The return end of an air slide is trimmed by hand with this part, one per slide and 500 slides a year. It runs in a 3/8-24 thread through a moving plate 15.9 mm thick, with a 5.6 mm jam nut on the plate's front. Its rear end strikes the housing's anodised aluminium face (yield 276 MPa). That face is flat up to 5.2 mm above the screw's axis, and bore mouths come within 7.2 mm of the axis on either side. The contact point must adjust over at least 15 mm; backed right out, it may stand no more than 2.4 mm behind the plate. Users turn it from the front with a 3/16 in key. It holds 656 N at rest, and the blow at 200 mm/s is estimated at up to 8 kN. Oil mist is usual.

Repeated blows on a small face call for tempered 42CrMo4, turned and threaded from bar, with a broached socket and a blackened finish, which holds a film of oil against the damp.

The head is 13.5 mm across but only 2.0 mm thick, so it fits the 2.4 mm that remains when the screw is backed out. It is crowned by 0.4 mm outside a 10 mm land. Only the land strikes, inside the face's top edge and clear of the bore mouths. The estimated 8 kN on 78.5 mm² is about 100 MPa, below the aluminium's yield.

Under the head is a smooth 8.0 mm neck, 3.2 mm long, where the thread runs out. It is the weakest section in the blow's path: 8 kN / 50 mm² = 160 MPa.

At 43 mm long, the screw lets its face stand from 2.0 to 20.6 mm behind the plate with the nut still on full thread. The socket is 5 mm deep, over a drilled space for the broach's chips.

The part in CadQuery (millimetres):

```python
"""Stop screw."""

from math import cos, radians, tan
import cadquery as cq

IN = 25.4
DRILL_POINT = 140  # degrees, at the end of a drilled hole
STOP_D = 3 / 8 * IN
STOP_L, STOP_CHAMFER = 43.0, 1.0
STOP_HEAD_D, STOP_HEAD_T, STOP_HEAD_EDGE = 13.5, 2.0, 0.3
STOP_LAND_D, STOP_CROWN = 10.0, 0.4  # only this land strikes, under the shank and clear of the body's top edge
STOP_RELIEF_D, STOP_RELIEF_W = 8.0, 3.2  # the smooth neck under the head
STOP_KEY, STOP_KEY_MOUTH = 4.8, 5.9  # for a 3/16 in key
STOP_KEY_DEPTH, STOP_KEY_DRILL, STOP_KEY_DRILL_DEPTH = 5.0, 4.9, 6.5


def half_section(*points):
    """Half of a round piece's section, from (diameter, z) points."""
    return cq.Workplane("XZ").polyline([(d / 2, z) for d, z in points]).close()


def point_length(d, angle=DRILL_POINT):
    return d / 2 / tan(radians(angle / 2))


edge, neck = STOP_HEAD_EDGE, STOP_HEAD_T + STOP_RELIEF_W
screw = half_section(
    (0, 0), (STOP_LAND_D, 0), (STOP_HEAD_D, STOP_CROWN), (STOP_HEAD_D, STOP_HEAD_T - edge),
    (STOP_HEAD_D - 2 * edge, STOP_HEAD_T), (STOP_RELIEF_D, STOP_HEAD_T), (STOP_RELIEF_D, neck), (STOP_D, neck),
    (STOP_D, STOP_L - STOP_CHAMFER), (STOP_D - 2 * STOP_CHAMFER, STOP_L), (0, STOP_L),
).revolve(360, (0, 0), (0, 1))

# Socket for a 3/16 in key, with room for the chips under it
drilled = half_section(
    (0, STOP_L), (STOP_KEY_MOUTH, STOP_L),
    (STOP_KEY_DRILL, STOP_L - (STOP_KEY_MOUTH - STOP_KEY_DRILL) / 2),
    (STOP_KEY_DRILL, STOP_L - STOP_KEY_DRILL_DEPTH),
    (0, STOP_L - STOP_KEY_DRILL_DEPTH - point_length(STOP_KEY_DRILL)),
).revolve(360, (0, 0), (0, 1))
socket = (
    cq.Workplane("XY")
    .workplane(offset=STOP_L)
    .polygon(6, STOP_KEY / cos(radians(30)))
    .extrude(-STOP_KEY_DEPTH)
)

result = screw.cut(drilled).cut(socket)
```
